- Job: close the upright seam between the front and rear halves of a cleaning robot's plastic shell, on the left flank, so that splash doesn't run in.
- Datum: y = 0 in the middle of the seam, x from the machine's centre line, z from the floor.
- The seam is 1 mm wide. It runs from z = 365 up to the shoulder at about z = 605.
- The shell's outer face lies at x = 247 at z = 400, 235 at z = 490, 222 at z = 557 and 211 at z = 605. The shell is PC-ABS, about 2.8 mm thick here.
- The rear half is fitted first. The front half then slides in from the front and must come off again for service.
- A frame wall inside stands at x = 188.
- Load: only handling and splashed cleaning water.
- 1,500 a year.

The strip has to lie close against a flank that leans in by about 40 mm over its height and is curved as well. A flat strip would gape. So it is vacuum formed to the shell's inner surface and trimmed, in the same PC-ABS, which bonds well to the shell and expands with it.

It is 24 mm wide, centred on the seam: 11.5 mm lies under each half. Only the rear half is bonded, with 0.1 mm for the glue. The front half slides over the free side and comes off again. The free side lies only 0.1 mm inside the front half, which is less than formed parts vary, so the front half could butt against a square edge. The outer corner of that edge therefore has a chamfer, 1.5 mm deep and 5 mm long, cut when the strip is trimmed. The edge then starts 1.6 mm inside the front half, and leads it on.

The strip covers the whole seam, from z = 365 to 605. A strip from 378 to 595 would stop short of the shoulder's tighter curve, but leave 13 mm open at the foot and 10 mm at the top, where splash can run in. The foot slopes from z = 363 at the front edge to 367 at the rear one, because the shell's lower edge rises toward the rear here, and a level foot at 365 would show under it. At the top the strip's inner face comes in to about x = 202, so the block that it is cut from starts at x = 200; one from 206 would thin the upper end. At about 3 mm thick it is stiff enough to keep its shape while the front half is pushed on. It stays well clear of the frame wall.

The part in CadQuery (millimetres):

```python
"""Left seam strip, drawn in its place in the machine: the middle of the seam lies at y = -48, and the front is toward -y."""

import math
import cadquery as cq

WALL = 3  # every formed cover
THINNED = 0.08  # what a deep shell's wall loses on its flanks
BOND = 0.1  # glue line
TOP_TILT, TOP_Z, SHOULDER_H = 3.2, 634, 27  # the top rises toward the rear
HULL = [
    (30, 0, -634, 240, 260, 2.2, -458, 264, 213, 62),
    (157, 0, -627, 236, 259, 2.2, -454, 264, 213, 62),
    (275, 0, -610, 232, 254, 2.3, -446, 259, 213, 62),
    (400, 0.6, -583, 232, 243, 2.5, -436, 247, 210, 64),
    (490, 1.6, -563, 240, 232, 2.65, -416, 235, 205, 69),
    (558, 2.6, -548, 260, 221, 2.8, -368, 222, 199, 74),
    (TOP_Z - SHOULDER_H, TOP_TILT, -536, 295, 211, 2.95, -275, 211, 193, 78),
]
SHOULDER = [(0, 0), (5.5, 8), (11.5, 16), (16, 21.6), (20.3, 25.4), (25, SHOULDER_H)]  # inset and rise above the last section
SEAM_Y = -48
SEAM_STRIP_BACK = WALL + 3.4
SEAM_STRIP = [(SEAM_Y - 12, 363), (SEAM_Y + 12, 367), (SEAM_Y + 12, 605), (SEAM_Y - 12, 605)]  # seen from the side; its foot slopes like the shell's lower edge
SEAM_LEAD = (5, 1.5)  # length and depth of the chamfer that leads the front shell on
WALL_X = 186


def hull_section(row, inset, lift=0):
    """One plan section: the nose curve, two flat sides that meet it in a soft crease, and the tail."""
    z, tilt, nose, depth, wide, full, crease, half, tail, tail_r = row
    centre, depth, wide = nose + depth, depth - inset, wide - inset
    last = math.acos(((centre - crease) / depth) ** (full / 2))
    fine = [
        cq.Vector(wide * math.sin(a) ** (2 / full), centre - depth * math.cos(a) ** (2 / full))
        for a in (last * k / 400 for k in range(401))
    ]
    run = [0]
    for a, b in zip(fine, fine[1:]):
        run.append(run[-1] + (b - a).Length)

    front = [fine[0]]
    for k in range(1, 7):
        s = run[-1] * k / 7
        i = sum(r <= s for r in run) - 1
        front.append(fine[i] + (fine[i + 1] - fine[i]) * ((s - run[i]) / (run[i + 1] - run[i])))
    front.append(fine[-1])

    side, radius = half - inset, tail_r - inset
    corner = cq.Vector(half - tail_r, tail - tail_r)

    def place(p, hand):
        return cq.Vector(hand * p.x, p.y, z + lift + p.y * math.tan(math.radians(tilt)))

    nose_points = [place(p, -1) for p in front[:0:-1]] + [place(p, 1) for p in front]
    edges = [cq.Edge.makeSpline(nose_points, parameters=list(range(15)))]
    for hand in (1, -1):
        flank = (front[-1], cq.Vector(side, crease + 130), cq.Vector(side, -100), corner + cq.Vector(radius, 0))
        bend = [corner + cq.Vector(u, v) * radius for u, v in ((1, 0), (1, 0.55), (0.55, 1), (0, 1))]
        edges.append(cq.Edge.makeBezier([place(p, hand) for p in flank]))
        edges.append(cq.Edge.makeBezier([place(p, hand) for p in bend]))
    rear = corner + cq.Vector(0, radius)
    edges.append(cq.Edge.makeLine(place(rear, 1), place(rear, -1)))
    return cq.Wire.assembleEdges(edges)


def hull(inset=0):
    """The body with its shoulder; with inset, the room inside a wall of that thickness."""
    slopes = [math.radians(13), *(math.atan2(b[0] - a[0], b[1] - a[1]) for a, b in zip(SHOULDER, SHOULDER[1:])), math.pi / 2]
    rings = []
    for (step, rise), low, high in zip(SHOULDER, slopes, slopes[1:]):
        mitre, lean = inset * (1.05 if rise else 1) / math.cos((high - low) / 2), (high + low) / 2
        rings.append(hull_section(HULL[-1], step + mitre * math.cos(lean), rise - mitre * math.sin(lean)))
    sides = cq.Solid.makeLoft([hull_section(row, inset * (1 - THINNED)) for row in HULL[:-1]] + rings[:1])
    shoulder = cq.Solid.makeLoft(rings)
    return cq.Workplane(obj=sides).union(cq.Workplane(obj=shoulder))


def seam_lead(room):
    """What the chamfer takes off the outer corner of the strip's free edge."""
    (length, deep), free, sections = SEAM_LEAD, SEAM_STRIP[0][0], []
    for z in (*range(342, 603, 20), 610):  # the shoulder's crease lies just above 602
        ray = cq.Edge.makeLine(cq.Vector(0, free, z), cq.Vector(400, free, z))
        x = max(v.X for v in ray.intersect(room.val()).Vertices())
        corners = [(x - 2 * deep, free - length, z), (x + deep, free + 2 * length, z), (x + deep, free - length, z)]
        sections.append(cq.Wire.makePolygon([cq.Vector(*c) for c in corners], close=True))
    return cq.Workplane(obj=cq.Solid.makeLoft(sections, True))


def make_left_seam_strip():
    """Bonded inside the rear shell; the front shell slides over its chamfered edge."""
    room = hull(WALL + BOND)
    return (
        cq.Workplane("YZ", origin=(WALL_X + 14, 0, 0))
        .polyline(SEAM_STRIP)
        .close()
        .extrude(300 - (WALL_X + 14))
        .intersect(room)
        .cut(hull(SEAM_STRIP_BACK))
        .cut(seam_lead(room))
    )


result = make_left_seam_strip()
```
